The tower of a robotic arm turns on a hub that sits in an opening of the wet deck. The part wanted here joins the tower to the hub and shields the opening.

- Datum: tower axis, hub's top face.
- Hub: face 112 mm across, spigot 62 mm x 3 mm high, three M6 threads 14 mm deep at radius 48, every 120°.
- Three 16 mm pillars stand 15 mm above the datum on M6 studs 26 mm long. They carry the head: 50 N and a tilting moment of 10 N m.
- A column tube, 154 mm outside, 3 mm wall, stands at the same height round the pillars. It carries only itself.
- Leads rise through the middle, past a fixed 30 mm axle end that reaches 5 mm up.
- Deck plate: top 6.5 mm above the datum, opening 117 mm. It stands still.
- A fixed nest, its top 9.5 mm above the datum, begins 90.5 mm from the axis.
- Water and 70% ethanol are spilt here. Quantity: 60 a year.

Everything here is round about one axis, so the ring is turned from aluminium 6061-T6 and then drilled.

The head's load should go straight into the hub. The pillars cover radius 40 to 56 mm, all of it above the hub's face, with 15 mm of solid metal between. Their studs pass through 6.6 mm holes and clamp the ring, with 11 mm of thread in the hub. The tilting moment pulls on the worst stud with 10 N m / (1.5 x 48 mm) = 139 N, which is little for M6.

A 62.2 mm recess centres the ring on the spigot. The 50 mm bore above it leaves room for the leads.

Outside the hub the ring widens to 178 mm. This rim runs 1 mm above the deck plate and reaches 30.5 mm past the edge of the opening, so drips land on the deck. Its 45° slope sheds them. It clears the nest by 1.5 mm.

The tube stands in a recess 6 mm deep with 0.5 mm of play all round. Left open, this gap is a leak: what runs down the tube fills it, seeps under the tube's end and crosses the level floor into the bore, onto the leads and into the hub. A bead of neutral-cure silicone, 2 mm wide, therefore closes the gap all round once the tube stands in place. It covers the gap and the 1.5 mm flat top of the rim, so drips run from it straight onto the slope. Tube and ring turn together, so the bead is not sheared. Whoever takes the tube off cuts the bead, and lays a new one afterwards.

CAD program (OpenSCAD, mm):

```openscad
// Foot ring.

$fn = 192;

eps = 0.01;

CLEAR = 6.6;  // clearance hole for an M6 screw

function ring(r, count, start = 0) =
    [for (k = [0 : count - 1]) let (a = start + 360 * k / count) [r * cos(a), r * sin(a)]];

SPIGOT_D = 62;
HUB_SCREWS = ring(48, 3, 90);
COLUMN_D = 154;
RING_FLOOR = 15;
RING_BORE = 50;
COLUMN_PLAY = 0.5;  // closed at the top by a bead of silicone once the tube stands in place
FOOT_RING = [
    [SPIGOT_D / 2 + 0.1, 0],
    [56, 0],
    [56, 7.5],
    [89, 7.5],
    [89, 11],
    [79, 21],
    [COLUMN_D / 2 + COLUMN_PLAY, 21],
    [COLUMN_D / 2 + COLUMN_PLAY, RING_FLOOR],
    [RING_BORE / 2, RING_FLOOR],
    [RING_BORE / 2, 4],
    [SPIGOT_D / 2 + 0.1, 4]
];

module holes(places, d, depth) {
    for (p = places)
        translate([p[0], p[1], -eps])
            cylinder(d = d, h = depth + 2 * eps);
}

difference() {
    rotate_extrude()
        polygon(FOOT_RING);
    holes(HUB_SCREWS, CLEAR, RING_FLOOR);
}
```
